We need the plate that closes the wrist end of a prosthetic hand, between the hand's base and a bought wrist coupling. Take the wrist axis as z, with z = 0 on the base's underside and y towards the back of the hand.

- Base: a centring recess 8 mm across and 1.2 mm deep on the axis.
- Coupling: bears on the other face over a circle about 40 mm across.
- Three M3 screws run from the coupling through to the base, on a 15 mm radius at 180°, 60° and 306°.
- A cable bush of 5.5 mm outside diameter passes at x = 1, y = −8.5.
- The rim shows beside a 45 mm ring and should match it.

The worst pull is 883 N along the axis, 14 mm off centre. Sweat reaches the part. Every millimetre lengthens the hand, so stay under 4 mm between base and coupling. 300 a year.

The screws carry the pull from coupling to base; the plate between them is only clamped. It can be thin: 2.5 mm.

Rim and centring spigot share one axis, so the part is turned from aluminium 7075 bar, then drilled. It is left bare, so sweat may mark it in time. The rim is 45 mm across with 0.3 mm chamfers.

The spigot is 7.96 mm across and 1 mm high. It has 0.04 mm of play in the base's recess and stops 0.2 mm short of its floor, so the flat faces meet first.

The screw holes are 3.4 mm, which leaves centring to the spigot. Their uneven angles let the plate fit one way only, which also places the cable hole. That hole is 5.8 mm, 0.3 mm over the bush, with 1.7 mm of metal left between it and the spigot.

CAD program (CadQuery, mm):

```python
"""Wrist plate."""

import math
import cadquery as cq


def polar(r, angle):
    return r * math.cos(math.radians(angle)), r * math.sin(math.radians(angle))


PLATFORM_T = 4
WRIST_PLATE_D, WRIST_PLATE_T, WRIST_SPIGOT = 45, 2.5, (8, 1)
WRIST_SCREWS = [polar(15, angle) for angle in (180, 60, 306)]  # the coupling's bolt circle, uneven so that it fits one way
WRIST_LEAD = (1, -8.5)
CABLE_BUSH = (4, 5.5, PLATFORM_T + WRIST_PLATE_T + 0.5, 6.6, 0.6)  # the wrist's wires pass it with their crimped contacts, which are then latched into the plug


def wrist_plate_profile():
    r, spigot = WRIST_PLATE_D / 2, WRIST_SPIGOT[0] / 2 - 0.02
    return [(0, WRIST_SPIGOT[1]), (spigot - 0.3, WRIST_SPIGOT[1]), (spigot, WRIST_SPIGOT[1] - 0.3), (spigot, 0), (r - 0.3, 0), (r, -0.3), (r, 0.3 - WRIST_PLATE_T), (r - 0.3, -WRIST_PLATE_T), (0, -WRIST_PLATE_T)]


result = (
    cq.Workplane("XZ")
    .polyline(wrist_plate_profile())
    .close()
    .revolve(360, (0, 0), (0, 1))
    .copyWorkplane(cq.Workplane("XY"))
    .pushPoints(WRIST_SCREWS)
    .hole(3.4)
    .pushPoints([WRIST_LEAD])
    .hole(CABLE_BUSH[1] + 0.3)
)
```
